A paint valve's needle is opened 2 mm by air at 5 to 7 bar and shut by a spring of 34 N, rising to 47 N when open; it meets paint at 8 bar and solvent. Outward from the seat, a 118° cone 2 mm across at z = 0 and 3.5 mm at its mouth, lie two 3 x 2 mm O-rings in a 6.4 mm bore (z 5.5 to 8 and 10.7 to 13.2), a gland with a 3.1 mm bore to z 18.2, and a 14 mm air cylinder to z 24.5, where a cap stops the travel. The spring, 6.8 mm inside, stands on the needle at z 22.5 when shut, in a cap pocket ending at z 32.5; an 11 x 1.5 mm O-ring seals the cylinder, and the needle must pull out from the cap's side. Each head has three, so 300 a year.

Piston and stem are one piece, so no joint can work loose. Stainless 303 resists the solvents and turns well. The 3 mm stem is slender, so it is turned a length at a time out of the full bar, which supports the cut.

The cone is 118°, like the seat, and is cut off at 1.2 mm. The stem fits the O-rings' 3 mm bore and squeezes their 2 mm cord into 1.7 mm, or 15 %. It goes in through both rings, which their 6.4 mm bore closes to about 2.4 mm; a sharp 3 mm edge between cone and stem would bear on them first, and could cut them. This edge is therefore rounded to a 0.2 mm radius and polished; the cone still seats out to 2.8 mm.

The piston is 13.9 mm across and lies from z 18.8 to 22.5, so it meets the cap after exactly 2 mm. Its air side has 147 mm²: 73 N at 5 bar, leaving 26 N over the open spring. The groove's floor is 11.3 mm, which squeezes the sliding ring by 10 % to keep friction low.

An M3 stub, 5.5 mm long, stands inside the spring. With the cap off, a screwed-on puller draws the needle past its seals. Open, the stub still clears the pocket's floor by 2.5 mm.

The part in CadQuery (millimetres):

```python
"""Valve needle. Its origin is the seat."""

import math
import cadquery as cq

PLAY = 0.1  # of the piston in its cylinder, off the piston's diameter
SMALL_EDGE = 0.3
GROOVE = {1: (1.4, 0.8), 1.5: (2.1, 1.2), 2: (2.8, 1.6)}  # O-ring cord: width and depth of its groove
SEAT_D = 2
SEAT_POINT = 118
NEEDLE_D = 3
NEEDLE_TIP = 1.2
NEEDLE_ROUND = 0.2  # between cone and stem, polished: it spares the O-rings that the needle is pushed through
PISTON_D = 14
PISTON_AT = 18.8
PISTON_T = 3.7
PISTON_SEAL = 0.8
PISTON_FLOOR = 11.3  # its sliding seal is squeezed less than a still one
PULL_THREAD, PULL_L, PULL_NECK, PULL_NECK_L = 3, 5.5, 2.3, 2  # a stub to draw the needle by


class Round(float):
    """A corner's radius, where a plain number is its chamfer."""


def section(*corners):
    """The half section of a turned piece, from corners (diameter, z) or (diameter, z, chamfer or Round)."""
    points = [(c[0] / 2, c[1]) for c in corners]
    half = cq.Sketch().polygon(points + points[:1])
    for d, z, size in (c for c in corners if len(c) == 3):
        corner = half.reset().vertices(cq.selectors.NearestToPointSelector((d / 2, z, 0)))
        half = corner.fillet(size) if isinstance(size, Round) else corner.chamfer(size)
    return half.reset()


def groove(d, z, width, floor_d):
    """The four corners of a groove that begins at z; a negative width runs the other way."""
    return (d, z), (floor_d, z), (floor_d, z + width), (d, z + width)


def point_length(d, angle):
    return d / 2 / math.tan(math.radians(angle / 2))


piston, top = PISTON_D - PLAY, PISTON_AT + PISTON_T
tip, shoulder = -point_length(SEAT_D - NEEDLE_TIP, SEAT_POINT), point_length(NEEDLE_D - SEAT_D, SEAT_POINT)
profile = section((0, tip), (NEEDLE_TIP, tip), (NEEDLE_D, shoulder, Round(NEEDLE_ROUND)), (NEEDLE_D, PISTON_AT, Round(0.4)), (piston, PISTON_AT, 0.2),
                  *groove(piston, PISTON_AT + PISTON_SEAL, GROOVE[1.5][0], PISTON_FLOOR), (piston, top, 0.2), (PULL_NECK, top), (PULL_NECK, top + PULL_NECK_L),
                  (PULL_THREAD, top + PULL_NECK_L), (PULL_THREAD, top + PULL_L, SMALL_EDGE), (0, top + PULL_L))

result = cq.Workplane("XZ").placeSketch(profile).revolve(360, (0, 0, 0), (0, 1, 0))
```
